We need the second reduction gear of a tank drive, 40,000 a year. All teeth are module 0.6, 20 degrees. Heights run outward from the inner plate's gear side.

- Driven by a 15-tooth pinion, shift +0.3, 19.5 mm away, at 2.9 to 8.0 mm
- Drives a 49-tooth wheel, shift -0.3, 18.6 mm away, at 8.0 to 12.5 mm
- Both mates are drafted and narrow toward the inner plate
- Beside the 15-tooth pinion sits a wheel of 14.2 mm tip radius, at 8.0 to 12.5 mm
- Axle: knurled to 3.06 mm, pressed in
- Bush faces at 2.5 and 17.5 mm; leave 0.15 mm to each

Torque is 0.14 Nm running and 0.65 Nm at stall, both ways, greased.

The centre distances settle the teeth: 2 × 19.5 / 0.6 - 15 = 50 on the wheel, and 2 × 18.6 / 0.6 - 49 = 13 on the pinion. The neighbouring wheel passes 5.3 mm from this axis, and the pinion's 4.7 mm tip radius clears it by 0.6 mm.

Along the axis, this gear's wheel ends at 7.4 mm and the pinion's mate starts at 8.0 mm. Those 0.6 mm are too short a run-out for a hob, so I die-cast both as one in zinc and ream the bore to 3.00 mm. The die parts at the wheel's inner face. All teeth then narrow outward by 0.5 degrees, opposite to their mates, and bear across the face.

At stall the pinion carries 0.65 / 0.0039 = 167 N, the hardest duty on this gear. A +0.3 shift thickens its roots, and a small blend joins them to the wheel. The wheel takes -0.3. Its web is sunk from both faces to 2 mm, under a 1.7 mm rim. Hubs of 5.4 mm reach to 0.15 mm from the bushes.

The model, in CadQuery:

```python
"""Second gear. Parted at the wheel's inner face."""

import math
import cadquery as cq

FLOAT = 0.15  # end float at each end of a shaft
LEAD = 0.3  # lead-in chamfer
MODULE = 0.6
PRESSURE_ANGLE = 20
THINNING = 0.07  # each toothing's half of the backlash, at the middle of its face
ROOT_R = 0.38 * MODULE  # ISO 53 basic rack
SHIFT = 0.3
SECOND_WHEEL = (50, -SHIFT)
SECOND_PINION = (13, SHIFT)
SPAN = 20  # between the plates of one unit
LONG_BUSH = (3, 5, 3.7, 6.5, 2.5)  # axles, inner plate
FACE, STEP = 4.5, 0.6
INNER_PLANE = 2.9
MIDDLE_PLANE = INNER_PLANE + FACE + STEP
OUTER_PLANE = MIDDLE_PLANE + FACE
HUB_FROM, HUB_TO = LONG_BUSH[4] + FLOAT, SPAN - LONG_BUSH[4] - FLOAT
HUB_D = 5.4
RIM = 1.7  # under the tooth roots
WEB = 2
SINK = (FACE - WEB) / 2
TOOTH_DRAFT, HUB_DRAFT, WEB_DRAFT = 0.5, 1.5, 5
CAST_R = 0.4
TOOTH_FOOT = [(0, 0.15), (0.06, 0.05), (0.25, 0)]  # height and spread of the blend between a pinion and its wheel
AXLE_D = LONG_BUSH[0]


def polar(radius, angle):
    return radius * math.cos(math.radians(angle)), radius * math.sin(math.radians(angle))


def taper(length, angle):
    return length * math.tan(math.radians(angle))


def turned(points):
    """A solid of revolution about z from (radius, z) corners."""
    return cq.Workplane("XZ").polyline(points).close().revolve(360, (0, 0), (0, 1))


def tip_radius(toothing):
    return MODULE * (toothing[0] / 2 + 1 + toothing[1])


def root_radius(toothing):
    return MODULE * (toothing[0] / 2 - 1.25 + toothing[1])


def gear_outline(toothing, inset=0.0):
    """Involute teeth with rounded roots, the first on +x, drawn in all round by inset."""
    teeth, shift = toothing
    pressure = math.radians(PRESSURE_ANGLE)
    pitch_r = MODULE * teeth / 2
    base_r = pitch_r * math.cos(pressure)
    thickness = MODULE * (math.pi / 2 + 2 * shift * math.tan(pressure)) - THINNING
    # The centre of the rack's tip radius: so deep under the pitch line, so far beside the middle of the gap
    deep = pitch_r - root_radius(toothing) - ROOT_R
    aside = (math.pi * MODULE - thickness) / 2 - deep * math.tan(pressure) - ROOT_R / math.cos(pressure)

    def on_root(lean):
        roll = deep * math.tan(lean)
        x, y = roll + (ROOT_R + inset) * math.sin(lean), pitch_r - deep - (ROOT_R + inset) * math.cos(lean)
        return math.hypot(x, y), 180 / teeth - math.degrees(math.atan2(x, y) - (roll - aside) / pitch_r)

    def on_flank(r):
        roll = math.acos(base_r / r)
        return r, math.degrees(thickness / 2 / pitch_r + math.tan(pressure) - pressure - math.tan(roll) + roll - inset / base_r)

    half = [on_root(0), on_root(math.pi / 4), on_root(math.pi / 2 - pressure), on_flank(pitch_r + shift * MODULE), on_flank(tip_radius(toothing) - inset)]
    outline = cq.Workplane("XY").moveTo(*polar(half[0][0], -half[0][1]))
    for k in range(teeth):
        rising, falling, following = ([polar(r, 360 * tooth / teeth + way * angle) for r, angle in half] for tooth, way in ((k, -1), (k, 1), (k + 1, -1)))
        falling.reverse()
        outline = (
            outline.threePointArc(rising[1], rising[2])
            .threePointArc(rising[3], rising[4])
            .lineTo(*falling[0])
            .threePointArc(falling[1], falling[2])
            .threePointArc(falling[3], falling[4])
            .lineTo(*following[0])
        )
    return outline.close().val()


def cast_teeth(toothing, wide, narrow, on_wheel=False):
    """A toothed disc, drafted from the first height to the second. Cast teeth that mesh taper opposite ways, so that they bear across their whole face."""
    inset = taper(abs(narrow - wide) / 2, TOOTH_DRAFT)
    sections = [(wide + math.copysign(rise, narrow - wide), -inset - spread) for rise, spread in (TOOTH_FOOT if on_wheel else [(0, 0)])] + [(narrow, inset)]
    wires = [gear_outline(toothing, drawn_in).moved(cq.Location((0, 0, z))) for z, drawn_in in sections]
    return cq.Workplane(obj=cq.Solid.makeLoft(wires, True))


def cast_hub(d, root, end):
    """A drafted hub of diameter d at its root."""
    return turned([(0, root), (d / 2, root), (d / 2 - taper(abs(end - root), HUB_DRAFT), end), (0, end)])


def cast_recess(inner, outer, mouth, floor):
    """The drafted ring that sinks a wheel's web from one face."""
    lean = taper(abs(floor - mouth), WEB_DRAFT)
    ring = turned([(inner, mouth), (outer, mouth), (outer - lean, floor), (inner + lean, floor)])
    return ring.faces(">Z" if floor > mouth else "<Z").edges().fillet(CAST_R)


def cast_gear(solids, webs, bore, lead=LEAD):
    """Toothed discs and hubs as one casting, less its recesses (inner radius, toothing, mouth, floor), reamed from the outer end."""
    gear = solids[0]
    for solid in solids[1:]:
        gear = gear.union(solid)
    for inner, toothing, top, floor in webs:
        gear = gear.cut(cast_recess(inner, root_radius(toothing) - RIM, top, floor))
    return gear.faces(">Z").workplane(origin=(0, 0, 0)).cskHole(bore, bore + 2 * lead, 90)


step = INNER_PLANE + FACE

result = cast_gear([
    cast_teeth(SECOND_WHEEL, INNER_PLANE, step), cast_teeth(SECOND_PINION, step, OUTER_PLANE, on_wheel=True),
    cast_hub(HUB_D, INNER_PLANE, HUB_FROM), cast_hub(HUB_D, OUTER_PLANE, HUB_TO),
], [
    (HUB_D / 2, SECOND_WHEEL, INNER_PLANE, INNER_PLANE + SINK),
    (tip_radius(SECOND_PINION) + STEP, SECOND_WHEEL, step, step - SINK),
], AXLE_D)
```
